Please draw one half of the hard shell of a rolling toy ball, the half over the gears. Datum: ball centre, this half toward −z.

- Rubber tread outside: inner radius 25.3, stepping in at z = −19.6 to a 27 mm opening. The cap shows there.
- Plate: its face at z = −0.8 is clamped against this half. Its rim, radius 23.75, reaches z = −2.2, with 1.4 mm gaps at 60, 180 and 300°.
- Screws: three 1.7 mm thread-forming screws at those angles, radius 19.8, tips at z = −5.7.
- Other half: its rim stands at z = 0.2, clear of this one's at z = 0, so that the screws clamp the plate.
- Gear cover: within 20.1 mm of the axis down to z = −13.2, where its edge is rounded by 1.4 mm, with two bosses to −15.4. It comes within 2.2 mm of a screw's axis.
- Pole: an oil-filled sintered bronze bush, 4.5 mm across and 3 mm long, fitted from outside and flush at z = −24.7, with a 2.44 mm shaft through it. A hub's collar, 7.6 mm inside, laps the pole down to z = −23.7.

A pull on the toy loads the bush with 31 N sideways. The toy falls from 1 m. 200,000 a year.

Falls from 1 m and a cap in view make this PC, injection moulded, with a 1.3 mm wall. The parting line lies at the rim, where the tread hides it and the gate.

Three bosses, 4 mm across at their tips, meet the plate at z = −0.8. Their pilots are 1.4 mm, as PC cracks round a tight screw, and the screws reach 4.9 mm into them. Under the tread the bosses are cored from outside, which avoids thick spots without showing. A 1 mm rib ties each boss to the wall, and the same ribs enter the gaps in the plate's rim and set its angle.

At the pole a 6.8 mm boss passes through the cap and ends at z = −24.7. Its length outside lets the hub's collar lap it, and it holds the bush close to the load. The seat is a light press fit with a 1.2 mm shoulder behind it, and a 3 mm hole lets the shaft through. Some oils crack PC under stress, so the bush must be ordered with an oil that is safe on PC. Inside corners have 0.3 mm radii.

The model, in build123d:

```python
"""Gear shell."""

import math
from build123d import *

CORE_DRAFT = 0.6  # degrees, on ribs, bosses and bores
PLAY = 0.2  # between the ribs' tips and the plate
PRESS = 0.012  # a light fit that only centres the bush: the shoulder and the hub trap it
LEAD_IN = 0.3
ROOT_R = 0.3  # in the inside corners of mouldings
SKIN_OPENING_R = 13.5
SHELL_R = 25.3
SHELL_WALL = 1.3
ROOM_R = SHELL_R - SHELL_WALL
SHOULDER_Z = 19.6  # the step that the skin's rim sits in
CAP_EDGE_Z, CAP_TOP_Z = 21, 23.3
BUSH_D = 4.5
BUSH_L = 3
BUSH_BOSS_D = 6.8
POLE_OUTER_Z, POLE_FLOOR = 24.7, 1.2  # the poles' bushes go in from outside, close under the hubs that trap them
DRIVE_BUSHES, IDLE_BUSHES = 1, 2  # in this half's pole, and in the other half's
PILOT_L = 5.6
BOSS_D = 4
CORING_D = 1.8
SHELL_PILOT_D = 1.4  # wider than in ABS, as PC cracks round a tight screw
SCREW_CIRCLE_R, SCREW_ANGLES = 19.8, (60, 180, 300)
RIB = 1
PLATE_HALF = 0.8
RIM_HALF = 2.2
SHAFT_HOLE_D = 3


def polar(radius, angle):
    return radius * math.cos(math.radians(angle)), radius * math.sin(math.radians(angle))


def leg(hypotenuse, other):
    return math.sqrt(hypotenuse**2 - other**2)


SHELL_SCREWS = [polar(SCREW_CIRCLE_R, angle) for angle in SCREW_ANGLES]


def turned(*points):
    """A solid of revolution about z through (radius, z) points."""
    with BuildPart() as solid:
        with BuildSketch(Plane.XZ):
            with BuildLine():
                Polyline(*points, close=True)
            make_face()
        revolve(axis=Axis.Z)
    return solid.part


def post(d, tip, root, draft=CORE_DRAFT):
    """A boss or a core pin on the z axis, d across at its tip."""
    return turned((0, tip), (d / 2, tip), (d / 2 + abs(root - tip) * math.tan(math.radians(draft)), root), (0, root))


def bore(d, floor, mouth, draft=0):
    """A hole on the z axis with a lead-in at its mouth."""
    way, r = math.copysign(1, mouth - floor), d / 2 + abs(mouth - floor) * math.tan(math.radians(draft))
    return turned((0, floor), (d / 2, floor), (r, mouth - way * LEAD_IN), (r + LEAD_IN / 2, mouth), (0, mouth))


def drafted(outline, root, tip, draft=CORE_DRAFT):
    """An outline at z = root, drawn out to z = tip with draft."""
    with BuildPart() as solid:
        with BuildSketch():
            add(outline)
        extrude(amount=abs(tip - root), taper=draft)
        if tip < root:
            mirror(about=Plane.XY, mode=Mode.REPLACE)
    return solid.part.moved(Location((0, 0, root)))


def pad(w, h, radius=0.0, at=(0, 0)):
    with BuildSketch() as outline:
        with Locations(at):
            RectangleRounded(w, h, radius) if radius else Rectangle(w, h)
    return outline.sketch


def grown(size, depth, draft=CORE_DRAFT):
    """The width at the root of what is size wide at its tip."""
    return size + 2 * depth * math.tan(math.radians(draft))


def inside_corners(part):
    """The sharp inside edges of a moulding, but for the floors of small bores."""
    faces = {}
    for face in part.faces():
        for edge in face.edges():
            faces.setdefault(edge, []).append(face)
    found = []
    for edge, pair in faces.items():
        at = edge @ 0.5
        first, second = pair[0].normal_at(at), pair[-1].normal_at(at)
        in_bore = edge.geom_type == GeomType.CIRCLE and edge.is_closed and edge.radius < 3.5 and (first + second).dot(edge.arc_center - at) > 0
        if first.dot(second) < 0.7 and not in_bore and part.is_inside(at + (first - second) * 0.02):
            found.append(edge)
    return ShapeList(found)


def dome(radius, inset, side):
    """Half the ball's outline, inset from the shell's outside: flank, shoulder and cap."""
    shoulder, edge_r = SHOULDER_Z - inset, SKIN_OPENING_R - inset
    edge, top = CAP_EDGE_Z - inset, CAP_TOP_Z - inset
    with BuildPart() as solid:
        with BuildSketch(Plane.XZ):
            with BuildLine():
                ThreePointArc((radius, 0), polar(radius, 25), (leg(radius, shoulder), shoulder))
                Polyline((leg(radius, shoulder), shoulder), (edge_r, shoulder), (edge_r - 0.1, edge))
                TangentArc((0, top), (edge_r - 0.1, edge), tangent=(1, 0))
                Polyline((0, top), (0, 0), (radius, 0))
            make_face()
            if side < 0:
                mirror(about=Plane.XZ, mode=Mode.REPLACE)
        revolve(axis=Axis.Z)
    return solid.part.rotate(Axis.Z, 15)


def shell_outside(side):
    return dome(SHELL_R, 0, side)


def shell_room(side):
    return dome(ROOM_R, SHELL_WALL, side)


def in_shell(features, side):
    """Bosses and ribs, ended inside the shell's wall."""
    with BuildPart() as solid:
        add(features)
        add(dome(SHELL_R - SHELL_WALL / 2, SHELL_WALL / 2, side), mode=Mode.INTERSECT)
    return solid.part


def pole_ends(side):
    """The outer and the inner end of a pole's boss, and the number of its bushes."""
    count = IDLE_BUSHES if side > 0 else DRIVE_BUSHES
    return side * POLE_OUTER_Z, side * (POLE_OUTER_Z - count * BUSH_L - POLE_FLOOR), count


def pole_boss(side):
    """The bushes' boss goes through the cap. Outside, the hub's collar laps it."""
    (outer, inner, _), r = pole_ends(side), BUSH_BOSS_D / 2
    return turned((0, inner), (r, inner), (r + 0.06, side * (CAP_TOP_Z - SHELL_WALL / 2)), (r, outer), (0, outer))


def bush_seat(mouth, end, count=1):
    """A seat for so many bushes with its shoulder, and the shaft's way beyond it."""
    shoulder = mouth + math.copysign(count * BUSH_L, end - mouth)
    return [bore(BUSH_D - PRESS, shoulder, mouth), post(SHAFT_HOLE_D, end, shoulder)]


def boss_corings(more=0.0):
    """Under the skin, the screw bosses are cored from outside."""
    return [post(CORING_D + more, more - PLATE_HALF - PILOT_L - SHELL_WALL, -SHELL_R).moved(Location(at)) for at in SHELL_SCREWS]


boss_root = -leg(SHELL_R, SCREW_CIRCLE_R - BOSS_D)
tie = drafted(pad(6, grown(RIB, 14), at=(SCREW_CIRCLE_R + 4, 0)), -14, -PLATE_HALF - PLAY)
with BuildPart() as shell:
    add(shell_outside(-1))
    add(shell_room(-1), mode=Mode.SUBTRACT)
    add(pole_boss(-1))
    add(in_shell([post(BOSS_D, -PLATE_HALF, boss_root).moved(Location(at)) for at in SHELL_SCREWS] + [tie.rotate(Axis.Z, angle) for angle in SCREW_ANGLES], -1))
    with Locations(*SHELL_SCREWS):
        add(bore(SHELL_PILOT_D, -PLATE_HALF - PILOT_L, -PLATE_HALF, CORE_DRAFT), mode=Mode.SUBTRACT)
    add(bush_seat(*pole_ends(-1)) + boss_corings(), mode=Mode.SUBTRACT)
    fillet(inside_corners(shell.part).filter_by_position(Axis.Z, -SHELL_R, -RIM_HALF), ROOT_R)

result = shell.part
```
